- Input shaft of a strain wave gear in a robot's wrist: it takes a belt pulley's torque to the wave generator.
- Distances start at the inner side of the main bearing and count toward the pulley.
- Main bearing, 15 × 28 × 7 mm: 0 to 7 mm. Its inner ring is 19.3 mm across outside.
- Pulley, 15 mm bore, with a 5 mm keyway: 9 to 28 mm.
- Wave generator, 14 mm bore, with a 5 mm keyway: −21.2 to −1.3 mm.
- Tip bearing, 12 × 21 × 5 mm: −32.5 to −27.5 mm. Its inner ring is 15 mm across outside.
- Keys are 14 mm long.
- An M5 set screw in each hub holds generator and pulley along the shaft. Two 1 mm shims fill the gap between main bearing and pulley.
- 3000 rpm in both directions, 5.4 N m peak, plus the belt's pull.
- Generator and tip bearing go on from one end, main bearing and pulley from the other. 200 a year.

Everything slides on from one end or the other, so the thickest place belongs between the generator and the main bearing. I leave a collar there, 18 mm across and 1.3 mm wide. Both parts seat against it, and it touches only the bearing's inner ring.

From the collar the shaft steps down each way: 15 mm for bearing and pulley, 14 mm for the generator, and 12 mm at the tip. The step from 14 to 12 locates the tip bearing, again on its inner ring. The whole shaft is 60.5 mm long.

The bores set these diameters, not strength. Even on the 11 mm left under the generator's key seat, 5.4 N m gives about 21 MPa. The belt's pull bends the shaft as well. I take it as 450 N, twice what 5.4 N m needs at the pulley's 23.9 mm pitch radius. It acts 15 mm from the main bearing's middle, which makes 6.8 N m, or at most 52 MPa on the same 11 mm. Even tripled at the key seat's corners, that stays far below the 400 MPa or so that this steel bears in rotating bending. The steel is 42CrMo4, bought quenched and tempered, so the shaft is finished after turning from both ends in a collet and milling two key seats, 14 × 5 mm and 3 mm deep.

The part in build123d (millimetres):

```python
"""Input shaft of J5, the wrist's bending joint. It lies along z, with the pulley's end up.
Heights count from the wrist's centre: the brief's zero, the main bearing's inner side, is at z = 80."""

import math
from collections import namedtuple
from build123d import *

STOCK = 3  # on cast faces that are machined
LEAD = 0.5  # lead-in chamfer
PITCH = {3: 0.5, 4: 0.7, 5: 0.8, 6: 1, 8: 1.25, 10: 1.5, 12: 1.75, 16: 1.5, 20: 1.5, 32: 1.5}  # fine from M16 on
CUP_W = 14
CUP_DEPTH = 23.8
CUP_BOSS = (52, 26, 6.8)
CUP_SHAFT = 14
SHAFT_D, KEY, KEY_LENGTH, KEY_SEAT = 15, 5, 14, 3  # wrist shafts with DIN 6885 keys
PULLEY_HUB = 7
PULLEY_LENGTH = 26
BEND_TIP_BEARING = (12, 21, 5)
CHEEK_SEAT_Y = 62
PULLEY_Y = 82
HOUSING_T = 3
CLAMP_T = 4.5
CUT = Mode.SUBTRACT
Bore = namedtuple("Bore", "name plane d depth inner")  # a round seat with a lead-in; inner: the cored opening
Spot = namedtuple("Spot", "name plane d over inner", defaults=(2 * STOCK, 0))  # a round face, cleared from over
Pad = namedtuple("Pad", "name plane length width corner over", defaults=(2 * STOCK,))  # an oblong face
Rim = namedtuple("Rim", "name plane circles band over", defaults=(2 * STOCK,))  # a joint face inside an outline


def outline(corners, plane):
    """A closed sketch. A corner (u, v, r) is rounded by r, or chamfered by -r."""
    with BuildSketch(plane) as sketch:
        Polygon(*[c[:2] for c in corners], align=None)
        for u, v, r in (c for c in corners if len(c) > 2):
            (fillet if r > 0 else chamfer)(sketch.vertices().sort_by_distance((u, v, 0))[0], abs(r))
    return sketch.sketch


def wrapped_arcs(circles):
    """Start, middle and end of each arc of a band wrapped anticlockwise round circles (u, v, r)."""
    normals = [math.atan2(b[1] - a[1], b[0] - a[0]) - math.acos((a[2] - b[2]) / math.dist(a[:2], b[:2]))
               for a, b in zip(circles, circles[1:] + circles[:1])]
    sweeps = [(normals[k - 1], (normals[k] - normals[k - 1]) % math.tau) for k in range(len(circles))]
    return [[(u + r * math.cos(start + f * sweep), v + r * math.sin(start + f * sweep)) for f in (0, 0.5, 1)]
            for (u, v, r), (start, sweep) in zip(circles, sweeps)]


def wrapped(circles, plane):
    """A sketch of arcs and their common tangents."""
    arcs = wrapped_arcs(circles)
    with BuildSketch(plane) as sketch:
        with BuildLine():
            for arc, following in zip(arcs, arcs[1:] + arcs[:1]):
                ThreePointArc(*arc)
                Line(arc[2], following[0])
        make_face()
    return sketch.sketch


def oblong(plane, length, width, corner):
    with BuildSketch(plane) as sketch:
        SlotOverall(length, width) if 2 * corner >= width else RectangleRounded(length, width, corner)
    return sketch.sketch


def turned(profile, plane=Plane.XY, mode=Mode.ADD):
    """Revolves a half section of (radius, height) corners about the plane's normal."""
    revolve(outline(profile, Plane(plane.origin, plane.x_dir, -plane.y_dir)), Axis(plane.origin, plane.z_dir), mode=mode)


def sleeve(outer, inner, start, end, plane=Plane.XY, mode=Mode.ADD):
    turned([(inner / 2, start), (outer / 2, start), (outer / 2, end), (inner / 2, end)], plane, mode)


def spots_of(holes, lift=0):
    return [holes.plane.location * Pos(u, v, lift) for u, v in holes.spots]


def core_of(holes):
    """Diameter and full depth of the drill that opens these holes."""
    if holes.kind == "tap":
        pitch = holes.fine or PITCH[holes.d]
        return round(holes.d - pitch + 0.01, 1), holes.depth + 2.5 * pitch
    return (holes.d - 0.2, holes.depth + 0.5) if holes.kind == "ream" else (holes.d, holes.depth)


def drill(holes):
    core, deep = core_of(holes)
    mouth = [(0, 0), (holes.d / 2 + holes.lead, 0), (holes.d / 2, -holes.lead)] if holes.lead else [(0, 0), (holes.d / 2, 0)]
    if holes.sink:
        mouth = [(0, 0), (holes.sink[0] / 2, 0), (holes.sink[0] / 2, -holes.sink[1]), (holes.d / 2, -holes.sink[1])]
    step = [(holes.d / 2, -holes.depth), (core / 2, -holes.depth)] if core < holes.d else []
    with BuildPart(mode=Mode.PRIVATE) as tool:
        turned(mouth + step + [(core / 2, -deep), (0, -deep - holes.point * core)])
    with Locations(*spots_of(holes)):
        add(tool.part, mode=CUT)


def machine(*features):
    """Cuts the features from the part that is being built."""
    for f in features:
        if isinstance(f, Bore):
            turned([(f.inner / 2, 0), (f.d / 2 + LEAD, 0), (f.d / 2, -LEAD), (f.d / 2, -f.depth), (f.inner / 2, -f.depth)], f.plane, CUT)
        elif isinstance(f, Spot):
            sleeve(f.d, f.inner, 0, f.over, f.plane, CUT)
        elif isinstance(f, Pad):
            extrude(oblong(f.plane, f.length, f.width, f.corner), f.over, f.plane.z_dir, mode=CUT)
        elif isinstance(f, Rim):
            extrude(wrapped(f.circles, f.plane), f.over, f.plane.z_dir, mode=CUT)
        else:
            drill(f)


SPLINE_Y = CHEEK_SEAT_Y + HOUSING_T  # where J5's circular spline begins
CUP_FACE_Y = SPLINE_Y - CUP_DEPTH
SPLINE_END, BEND_PULLEY_Y = SPLINE_Y + CUP_W, PULLEY_Y + PULLEY_HUB
BEND_SHAFT_BEARING_Y = SPLINE_END + 1
CLAMP_Y = CUP_FACE_Y + CUP_BOSS[2]
CLAMP_END = CLAMP_Y + CLAMP_T
TIP_BEARING_Y = CLAMP_END - BEND_TIP_BEARING[2]


def key_seat(z, r=SHAFT_D / 2):
    return Pad("key seat", Plane((r - KEY_SEAT, 0, z), (0, 0, 1), (1, 0, 0)), KEY_LENGTH, KEY, KEY / 2, KEY_SEAT + 1)


PULLEY_END = PULLEY_Y + PULLEY_LENGTH
GENERATOR_END = SPLINE_END - 0.3
GENERATOR_KEY_AT, BEND_KEY_AT = GENERATOR_END - KEY_LENGTH / 2 - 2, (BEND_PULLEY_Y + PULLEY_END) / 2
BEND_SHAFT_SECTION = [(0, TIP_BEARING_Y), (BEND_TIP_BEARING[0] / 2, TIP_BEARING_Y, -LEAD), (BEND_TIP_BEARING[0] / 2, CLAMP_END), (CUP_SHAFT / 2, CLAMP_END), (CUP_SHAFT / 2, GENERATOR_END),
                      (9, GENERATOR_END), (9, BEND_SHAFT_BEARING_Y), (SHAFT_D / 2, BEND_SHAFT_BEARING_Y), (SHAFT_D / 2, PULLEY_END, -LEAD), (0, PULLEY_END)]
BEND_KEY_SEATS = [key_seat(GENERATOR_KEY_AT, CUP_SHAFT / 2), key_seat(BEND_KEY_AT)]

with BuildPart() as shaft:  # its collar lies between the wave generator and the main bearing, its shoulder on the tip bearing
    turned(BEND_SHAFT_SECTION)
    machine(*BEND_KEY_SEATS)

result = shaft.part
```
